A plug on a motor's encoder cover must keep out water jets and oil mist. This part seals the plug's hood to the flat metal seat. Positions are from the seat's centre, x along and y across.

- The hood's foot is 14 × 18 mm with 1.4 mm corners. Its wall is 1.3 mm thick.
- Two feet, 3.8 mm across, at (4.2, −6.2) and (−4.2, 6.2), stand on the seat round the hood's screws. They hold the wall 1.2 mm above the seat. A wall runs round the inner side of each, 0.96 mm thick where it meets the gasket.
- A socket stands in the middle: 5 × 8 mm, with the two corners toward the feet cut off 3.8 mm from the centre. It rests on ears 6.2 × 4 mm. Its body is glued into an opening in the seat, 5.6 × 8.6 mm with 1.3 mm corners.
- Customers take the plug off and refit it, at up to 80 °C.

Supply 60,000 a year.

The gap is fixed at 1.2 mm by metal-to-plastic contact, so the free thickness decides the squeeze. New sheet 1.5 mm thick is pressed by 0.3 mm, or 20%, however hard the screws are turned. In the heat the rubber takes a set, so a refitted gasket is pressed by less: by 0.15 mm if half of the squeeze has set. After long hot service, a new gasket must go in when the plug is refitted. Nitrile rubber resists oil and suits 80 °C. The part is flat, so it is cut from sheet. A steel-rule die holds only about 0.25 mm in rubber: a foot could land on rubber and hold the hood too high. So the die is a machined one that holds sizes within 0.1 mm, and the cut leaves 0.2 mm round the feet. With 0.05 mm there, even this die could leave rubber under a foot.

The outline follows the hood's foot. At the two screws the corners are cut away altogether, with 0.2 mm round the feet. The screws then stand outside the seal, and their threads need no sealing.

The window follows the socket and its ears with 0.05 mm to spare, so the socket also keeps the gasket in place while the plug is off. The narrowest web lies between the socket's cut corner and the foot: 7.35 − 2.10 − 3.85 = 1.40 mm. That is wider than the 0.96 mm wall that presses on it. The corner of the seat's opening reaches under this web, to 4.48 mm from the centre, and leaves 7.35 − 2.10 − 4.48 = 0.77 mm of it on metal. The wall presses 0.96 − 0.20 = 0.76 mm of that.

The model, in build123d:

```python
"""Encoder plug gasket."""

from build123d import *

PLUG_GASKET_T = 1.5
SIGNAL_FOOT_D = 3.8
SIGNAL_L = 14
SIGNAL_W = 18
SIGNAL_SCREW_AT = (4.2, -6.2)
SIGNAL_SHROUD = (5, 8, 3.5)
SIGNAL_DIAGONAL, SIGNAL_EAR_W = 7.6, 4  # across the socket's two cut corners; the ears on which it sits


def level(z):
    return Plane.XY.offset(z)


def signal_section(inset=0.0):
    """The encoder socket's outline. Its two corners toward the screws are cut off, so that the hood's bosses and the gasket pass them."""
    length, width, _ = SIGNAL_SHROUD
    with BuildSketch() as section:
        Rectangle(length - 2 * inset, width - 2 * inset)
        Rectangle(SIGNAL_W, SIGNAL_DIAGONAL - 2 * inset, rotation=45, mode=Mode.INTERSECT)
    return section.sketch


def screw_corners(z, radius):
    """The two corners of the encoder hood through which its screws pass."""
    x, y = SIGNAL_SCREW_AT
    with BuildSketch(level(z)) as corners:
        with PolarLocations(0, 2):
            with Locations((x + 6 - radius, y - 6 + radius)):
                RectangleRounded(12, 12, radius)
    return corners.sketch


with BuildPart() as gasket:
    with BuildSketch():
        RectangleRounded(SIGNAL_L, SIGNAL_W, 1.4)
        add(signal_section(-0.05), mode=Mode.SUBTRACT)
        Rectangle(SIGNAL_SHROUD[0] + 1.3, SIGNAL_EAR_W + 0.1, mode=Mode.SUBTRACT)
        # Room for the die's tolerance, so that no foot lands on rubber
        add(screw_corners(0, SIGNAL_FOOT_D / 2 + 0.2), mode=Mode.SUBTRACT)
    extrude(amount=PLUG_GASKET_T)

result = gasket.part
```
